One sheet of a servo motor's stator core, 110 to a core, 3.3 million a year. All sizes from the motor's axis, in mm.

- Twelve teeth, one coil on each; the ten-pole rotor is 47 across, needs 0.5 clearance and turns at up to 5,000 rpm.
- The core is shrunk into an aluminium bore of 74.00 and must hold 7.17 N m at 110 °C.
- A 2.5 pin in that bore reaches in to radius 35.9. It guides the core, and lies 7.5° from the middle of a tooth.
- End insulators peg in behind each tooth at radius 34.4; pegs up to 1.56 across.
- Insulation and wire add 4.75 to each side of a tooth. The wire is laid by a needle that needs 4 of clear width, yet the finished slots should be full.
- The press drops one piece a stroke.

A needle cannot fill a closed slot, and loose teeth would take twelve strokes a layer. So the sheet is one ring whose teeth hang on hinges about 0.5 mm thick at the rim. Opened straight, the teeth stand some 19.1 mm apart; less a coil of 5.6 + 9.5 = 15.1 mm, that leaves the needle about 4 mm. Eleven slots have a hinge; the twelfth is the seam, with a groove for its weld. The yoke is sheared, not slotted, so it closes without a gap.

At 5,000 rpm the field alternates at 417 Hz, which calls for thin, low-loss sheet: M270-35A, 0.35 mm, with bonding varnish.

The outside is 74.09 mm, for 0.09 mm of shrink fit. The bore is 48 mm. Holes of 1.6 mm take the pegs, and a keyway 2.6 mm wide slides along the pin. A progressive die stamps it.

CAD program (CadQuery, mm):

```python
"""Stator lamination."""

from math import cos, radians, sin
import cadquery as cq

TEETH = 12
TOOTH_PITCH = 360 / TEETH
STATOR_D, STATOR_BORE, SHRINK_FIT = 74, 48, 0.09  # 0.03 of the fit is left at 110 C, which holds 50 N m
STATOR_TURN = -TOOTH_PITCH / 4  # the core sits in the motor turned by this: its keyway, drawn midway between a hinge and a tooth's middle, is then at the top
SHEET_T = 0.35
TOOTH_W, TIP_AT, YOKE_AT, SLOT_GAP, SLOT_R = 5.6, 24.9, 33, 3.4, 0.4
HINGE_T, HINGE_L, HINGE_RELIEF, SEAM_ANGLE, SEAM_GROOVE = 0.45, 1.4, 0.5, 270, 1.4
HINGE_AT = STATOR_D / 2 - HINGE_T - HINGE_RELIEF / 2
SLIT = 0.01  # the yoke is sheared up to each hinge and closes without a gap; the cut is drawn this wide
SLIT_L = HINGE_AT - YOKE_AT + 0.1
PEG_D = 1.6
PEG_AT = 34.4
NOTCH_W, NOTCH_DEPTH = 2.6, 1.2  # a keyway along the stack's top, which slides in on the stator pin
SLOT_ANGLES = [TOOTH_PITCH * k for k in range(TEETH)]


def polar(r, degrees):
    return r * cos(radians(degrees)), r * sin(radians(degrees))


def turn(point, degrees):
    c, s = polar(1, degrees)
    return point[0] * c - point[1] * s, point[0] * s + point[1] * c


def punch(points):
    """A prism as thick as the sheet, with its corners at (x, y, corner radius)."""
    body = cq.Workplane("XY").polyline([p[:2] for p in points]).close().extrude(SHEET_T)
    for x, y, r in points:
        corner = cq.selectors.NearestToPointSelector((x, y, SHEET_T / 2))
        body = body.edges("|Z").edges(corner).fillet(r)
    return body


def on_tooth(along, beside, side):
    """A point of the slot on +x, measured along the tooth on that side and beside its middle."""
    return turn((along, -side * beside), side * TOOTH_PITCH / 2)


def slot_corners():
    """Round the slot, from the back of one tooth tip to the other's."""
    flank = TOOTH_W / 2
    corners = [
        on_tooth(TIP_AT, flank, -1),
        on_tooth(YOKE_AT, flank, -1),
        (YOKE_AT / cos(radians(TOOTH_PITCH / 2)), 0),
        on_tooth(YOKE_AT, flank, 1),
        on_tooth(TIP_AT, flank, 1),
    ]
    return [(*p, SLOT_R) for p in corners]


def slot():
    """One slot with its opening, which runs on into the bore."""
    x, y = (TIP_AT - SLOT_GAP / 2 * sin(radians(TOOTH_PITCH / 2))) / cos(radians(TOOTH_PITCH / 2)), SLOT_GAP / 2
    inside = STATOR_BORE / 2 - 1
    return punch([(inside, -y, 0.4), (x, -y, 0.3), *slot_corners(), (x, y, 0.3), (inside, y, 0.4)])


def stack_notch():
    """The keyway in the rim; it runs on into the scrap."""
    floor, y = STATOR_D / 2 - NOTCH_DEPTH, NOTCH_W / 2
    corners = [(floor, -y), (STATOR_D / 2 + 0.4, -y), (STATOR_D / 2 + 0.4, y), (floor, y)]
    return punch([(*turn(p, 90 - STATOR_TURN), 0.2) for p in corners])


sheet = (
    cq.Workplane("XY")
    .circle((STATOR_D + SHRINK_FIT) / 2)
    .circle(STATOR_BORE / 2)
    .extrude(SHEET_T)
)

slot_punch = slot()
for a in SLOT_ANGLES:
    sheet = sheet.cut(slot_punch.rotate((0, 0, 0), (0, 0, 1), a))

sheet = (
    sheet
    .polarArray(YOKE_AT + SLIT_L / 2, 0, 360, TEETH)
    .rect(SLIT_L, SLIT)
    .cutBlind(SHEET_T)
    # behind each slot but the seam's; the web outside the relief is the hinge
    .polarArray(HINGE_AT, SEAM_ANGLE + TOOTH_PITCH, 360 - 2 * TOOTH_PITCH, TEETH - 1)
    .slot2D(HINGE_L, HINGE_RELIEF, 90)
    .cutBlind(SHEET_T)
    # the seam's weld lies in this groove
    .pushPoints([polar(STATOR_D / 2, SEAM_ANGLE)])
    .circle(SEAM_GROOVE / 2)
    .cutBlind(SHEET_T)
    .polarArray(PEG_AT, TOOTH_PITCH / 2, 360, TEETH)
    .circle(PEG_D / 2)
    .cutBlind(SHEET_T)
    .cut(stack_notch())
)

result = sheet
```
